A narrow strap holds a left shin between two wooden splints, 9 mm thick, in a brace that keeps the knee bent. Take the middle of the shin as datum; the limb is 102 mm deep and 94 mm wide there.

- Outer splint, face about 56 mm from the middle. Its rear edge lies 10 mm behind the middle. Going forward come 10 mm of wood, a 6 mm slot, a 10 mm bar and a 4 mm slot. The slots are 27 mm long.
- Inner splint, face about 52 mm from the middle. A sewn tie fixes the strap to it.
- The shin pushes with 414 N, forward or backward.
- The wearer must be able to tighten the front and the rear of the strap separately, because the tie fixes its middle. A hook tab is sewn to any loose end.
- The splint should stay in view.
- Two a year.

Because the strap is fixed at the inner splint, a single loose end would tighten one half only. So both ends are tails. They come up through the shared 6 mm slot of the outer splint. One wraps the 10 mm web at the rear edge and runs to the rear. The other wraps the bar, goes down the 4 mm slot and runs forward over the shin. Each ends in a 12 mm seam for its hook tab.

I cut it from black loop-faced webbing, 20 mm wide and 1.5 mm thick. It passes the 27 mm slots with room to spare, hides little of the splint, and takes hooks anywhere on its outer face.

The narrow width costs comfort: 414 / (20 × 94) = 0.22 MPa on the limb at full load, so it suits short wear only. Between the splints the strap lies on the leg nearly all round, so it pulls on the wood fore and aft and needs little tension.

The model, in CadQuery:

```python
"""Shin strap. x points forward, y toward the outer splint, z up the shin. The middle of the shin, the brief's datum, lies at x = -6, y = 2."""

from math import asin, atan2, cos, hypot, pi, radians, sin
import cadquery as cq

SHIN_LEAN = 36  # from upright
SPLINT_OFFSET, OUTER_SPLAY = 72, 4  # the splint's outer face at the knee; it opens toward the hip
OUTER_AHEAD = 10  # the outer splint's corner stands a little before the inner one's
OUTER_TOE_IN = 3  # it also opens toward the rear, which keeps its lower end off the ankle bone
OUTER = (cq.Location((OUTER_AHEAD, SPLINT_OFFSET, 0))
         * cq.Location((0, 0, 0), (1, 0, 0), -OUTER_SPLAY)
         * cq.Location((0, 0, 0), (0, 0, 1), -OUTER_TOE_IN))
SPLINT_WIDTH, SPLINT_TAPER, SPLINT_SIDE = 54, 1 / 80, -1
PLY, EDGE_R = 9, 1.5
SLOT, SHARED_SLOT = 4, 6  # for one tape, and for both ends of a strap
STRAP_WIDTH, STRAP_SLOT, STRAP_WEB = 20, 27, 10  # black loop-faced webbing, the length of its slots, and the wood of a web or bar
WEB, WEB_GAP = 1.5, 0.15  # thickness of all tapes, and the pile between two layers
LAYER, BEND = WEB + WEB_GAP, EDGE_R + WEB / 2
TAB_SEAM = 12  # a strap's end is sewn over this much of its hook tab
STRAP_PLAY = 0.1  # off the wood
SHIN_ALONG, SHIN_X, SHIN_Y, SHIN_R, SHIN_HALF = -200, -6, 2, 51, 47
REAR = -1


def station(along):
    """The plane square to the shin so far from the knee: x forward, z up the leg."""
    lean = radians(SHIN_LEAN)
    forward, up = cq.Vector(cos(lean), 0, -sin(lean)), cq.Vector(sin(lean), 0, cos(lean))
    return cq.Plane(origin=up * along, xDir=forward, normal=up)


def in_strap(along, x, y, z):
    """A point of the outer splint, given at a station of its own arm, as the strap's plane sees it."""
    place = OUTER * cq.Location(station(along)) * cq.Location((x, y, z))
    return station(SHIN_ALONG).toLocalCoords(cq.Vector(*place.toTuple()[0]))


def crossing():
    """How far along its own arm the splint meets the strap."""
    here, further = (in_strap(SHIN_ALONG + step, 0, SPLINT_SIDE * PLY / 2, 0).z for step in (0, 1))
    return round(SHIN_ALONG - here / (further - here))


def edge_at(high):
    """Along the strap, from the splint's centre line to its edge: at the most (high > 0) or at the least, within so much of the strap's middle."""
    return SPLINT_WIDTH / 2 - SPLINT_TAPER * abs(crossing()) + high * SPLINT_TAPER


def walls():
    """From the splint's centre line toward an edge: the outer and inner wall of the slot behind the web, and of the second slot behind the bar."""
    outer = edge_at(-STRAP_WIDTH / 2) - STRAP_WEB
    inner = outer - SHARED_SLOT
    return outer, inner, inner - STRAP_WEB, inner - STRAP_WEB - SLOT


# A run is a straight (r = 0) or an arc of a strap's middle layer: x, y, heading, length, r


def ahead(run, far):
    """What is left of a run after so far."""
    x, y, heading, length, r = run
    if not r:
        return x + far * cos(heading), y + far * sin(heading), heading, length - far, r
    turned = heading + far / r
    return x + r * (sin(turned) - sin(heading)), y - r * (cos(turned) - cos(heading)), turned, length - far, r


def after(run, length, r=0):
    """The run that goes on from its end."""
    return *ahead(run, run[3])[:3], length, r


def before(run, length, r=0):
    """The run that leads up to its start."""
    return ahead((*run[:3], 0, r), -length)


def tangent(a, b):
    (x0, y0, r0), (x1, y1, r1) = a, b
    far = hypot(x1 - x0, y1 - y0)
    skew = asin((r1 - r0) / far)
    heading = atan2(y1 - y0, x1 - x0) - skew
    return x0 + r0 * sin(heading), y0 - r0 * cos(heading), heading, far * cos(skew), 0


def taut(pulleys, first_lap, last_lap):
    """The runs from so far round the first pulley to so far round the last."""
    straights = [tangent(a, b) for a, b in zip(pulleys, pulleys[1:])]
    runs = [before(straights[0], first_lap, pulleys[0][2]), straights[0]]
    for straight, (_, _, r) in zip(straights[1:], pulleys[1:]):
        runs += [after(runs[-1], (straight[2] - runs[-1][2]) * r % (2 * pi * abs(r)), r), straight]
    return [*runs, after(runs[-1], last_lap, pulleys[-1][2])]


def beside(run, gap):
    """The run that lies so far to its left."""
    x, y, heading, length, r = run
    x, y = x - gap * sin(heading), y + gap * cos(heading)
    return (x, y, heading, length * (1 - gap / r), r - gap) if r else (x, y, heading, length, r)


def leg_pulley(side, turn, layer=0):
    """The front or rear of the leg, under so many layers of tape."""
    return SHIN_X + side * (SHIN_R - SHIN_HALF), SHIN_Y, turn * (SHIN_HALF + WEB / 2 + layer * LAYER)


def round_wood(start, end, turn):
    """Three pulleys round the wood between two walls: up the first from the leg side, out on the outer face, and over the second.
    Where the wood slants to the leg, the tape twists to lie flat on it; here it stays square and takes in the slant"""
    along, half, inset, way = crossing(), STRAP_WIDTH / 2, EDGE_R - STRAP_PLAY, 1 if end > start else -1
    centres = [in_strap(along, x, SPLINT_SIDE * y, z)
               for x in (start + way * inset, end - way * inset) for y in (inset, PLY - inset) for z in (-half, half)]
    first, *_, second = sorted(c.x for c in centres)[::way]
    outer, *_, inner = sorted(c.y for c in centres)[::SPLINT_SIDE]
    return [(first, inner, turn * BEND), (first, outer, turn * BEND), (second, outer, turn * BEND)]


def round_web(edge, turn):
    return round_wood(edge * walls()[0], edge * edge_at(STRAP_SLOT / 2), turn)


def round_bar(edge, turn):
    """Up the shared slot, over the bar, down the second slot and out under the wood again."""
    _, inner, bar, back = walls()
    return [*round_wood(edge * inner, edge * bar, turn), round_wood(edge * back, edge * (back - SLOT), -turn)[0]]


def lie(edge):
    """The strap's runs: from its tail at the web round the leg to the tail at the bar. A tail ends on its hook tab, two layers up."""
    turn = -edge
    first = [leg_pulley(edge, -turn, 2), *round_web(edge, -turn)[::-1]]
    hoop = [leg_pulley(edge, turn), leg_pulley(-edge, turn)]
    return taut([*first, *hoop, *round_bar(edge, -turn), leg_pulley(-edge, -turn, 2)], TAB_SEAM, TAB_SEAM)


def ribbon(runs, width, thickness=WEB):
    left, right = ([beside(run, way * thickness / 2) for run in runs] for way in (1, -1))
    outline = cq.Workplane("XY").workplane(offset=-width / 2).moveTo(*left[0][:2])
    for run in left:
        middle, end = (ahead(run, run[3] * share)[:2] for share in (0.5, 1))
        outline = outline.threePointArc(middle, end) if run[4] else outline.lineTo(*end)
    outline = outline.lineTo(*after(right[-1], 0)[:2])
    for run in reversed(right):
        middle, start = ahead(run, run[3] / 2)[:2], run[:2]
        outline = outline.threePointArc(middle, start) if run[4] else outline.lineTo(*start)
    return outline.close().extrude(width)


result = ribbon(lie(REAR), STRAP_WIDTH)
```
